- Brings charging current, 0.35 A at 5 V, from a parking deck up into a small toy quadcopter.
- Heights are from the circuit board's top face. The board is 0.8 mm thick, with a 1.5 mm plated hole for the pin.
- A sprung contact on the deck meets the pin's lower end 9.9 mm below that face and pushes it upward.
- On the way down the pin passes a guide in the belly, 1.7 mm across at its narrowest, 8.8 mm below the face.
- A battery lies 2.5 mm above the board, and nothing may touch it.
- The pin goes in from above, before the battery.
- The contact end is handled by children and must stay clean enough to conduct through many landings.
- Needed: 200,000 a year.

The pin has to stop at a set depth, so it hangs in the board by a head and is soldered there; the solder also resists the contact's upward push. The head is 2.3 mm across, which covers the 1.5 mm hole, and 0.6 mm thick, which leaves 1.9 mm under the battery.

The shank is 1.3 mm in diameter and 9.9 mm long. It passes the guide with 0.2 mm a side and stands 1.1 mm out of the belly. The tip is rounded to 0.45 mm, so that it finds the guide in assembly and slides onto the contact.

Brass C260 conducts, solders and upsets well. The head takes about 1.8 mm of wire, or 1.4 diameters, so one blow forms it. At 200,000 a year heading wastes far less brass than turning the pin from 2.3 mm bar. Gold plating keeps the contact end from tarnishing.

The part in build123d (millimetres):

```python
"""Charge pin. It hangs by its head in the board; its tip meets a spring on the parking deck. z = 0 is the board's top face, whose height in the drone is DECK."""

from build123d import *

BOARD_Z, BOARD_T = 11.6, 0.8
DECK = BOARD_Z + BOARD_T
UP = (Align.CENTER, Align.CENTER, Align.MIN)
PIN_D = 1.3
PIN_TIP = 2.5
PIN_HEAD = (2.3, 0.6)
PIN_EDGES = (0.45, 0.25)

with BuildPart() as pin:
    Cylinder(PIN_HEAD[0] / 2, PIN_HEAD[1], align=UP)
    with Locations((0, 0, PIN_TIP - DECK)):
        Cylinder(PIN_D / 2, DECK - PIN_TIP, align=UP)
    fillet(pin.faces().sort_by(Axis.Z)[0].edges(), PIN_EDGES[0])
    fillet(pin.faces().sort_by(Axis.Z)[-1].edges(), PIN_EDGES[1])

result = pin.part
```
